Our motor's rotor turns at up to 3,792 rpm and has to be balanced, but nobody may drill its magnets or laminations. Design a piece for each end of the rotor that gives us metal to remove and covers the magnets' ends.

It goes on a 16.04 mm shaft seat against the 30 mm long core. The magnets reach 41.5 mm in diameter, in a 42 mm sleeve, and the stator's bore is 43 mm. At the front, a 6003 bearing starts 2.5 mm from the core; its inner ring measures 17 to 22.8 mm and may be touched, but its outer ring, 35 mm across, stands still. This bearing goes on the shaft before your piece and is in place when we balance. At the rear the space to the next bearing is 3 mm. The piece mustn't short-circuit the magnets. We use 4,000 a year.

Steel would lead the magnets' flux from pole to pole across their ends, so the ring is brass. Brass is also heavy, which makes each drilled hole count, and it turns quickly from bar.

The disc is 41.5 mm across, level with the magnets and just under the sleeve's 42 mm, and 2 mm thick. The balancing holes are 2 mm wide and sit at 19 mm radius, where the drill passes the front bearing by 0.5 mm; mask the bearing against chips. They are flat-bottomed and stop at 1.5 mm, because the laminations and magnets lie right behind the disc. Each takes away about 0.04 g, a correction of 0.76 g mm; ten in a row, 2.5 mm apart, correct about 7 g mm.

On one face a 21 mm boss stands 0.5 mm proud, for 2.5 mm in all. At the front it meets only the bearing's inner ring and keeps the disc off the outer one. At the rear the same ring, turned round, leaves 0.5 mm free.

The bore is 0.03 mm over the shaft seat, a gap for adhesive; the ring carries no torque but its own.

The model, in CadQuery:

```python
"""Balance ring."""

import cadquery as cq

HEAVY_PRESS = 0.04
SLIP = 0.03
MAGNET_D = 41.5
ROTOR_BORE = 16
END_RING_W = 2.5
ROTOR_SEAT_D = ROTOR_BORE + HEAVY_PRESS
FLANGE_W = 2
HUB_D = 21
CHAMFER = 0.3

flange = cq.Workplane("XY").circle(MAGNET_D / 2).extrude(FLANGE_W).edges("%CIRCLE").chamfer(CHAMFER)
hub = cq.Workplane("XY").circle(HUB_D / 2).extrude(END_RING_W)

result = (
    flange.union(hub)
    .faces(">Z")
    .workplane(origin=(0, 0, 0))
    .hole(ROTOR_SEAT_D + SLIP)
    .edges(cq.selectors.RadiusNthSelector(0))
    .chamfer(CHAMFER)
)
```
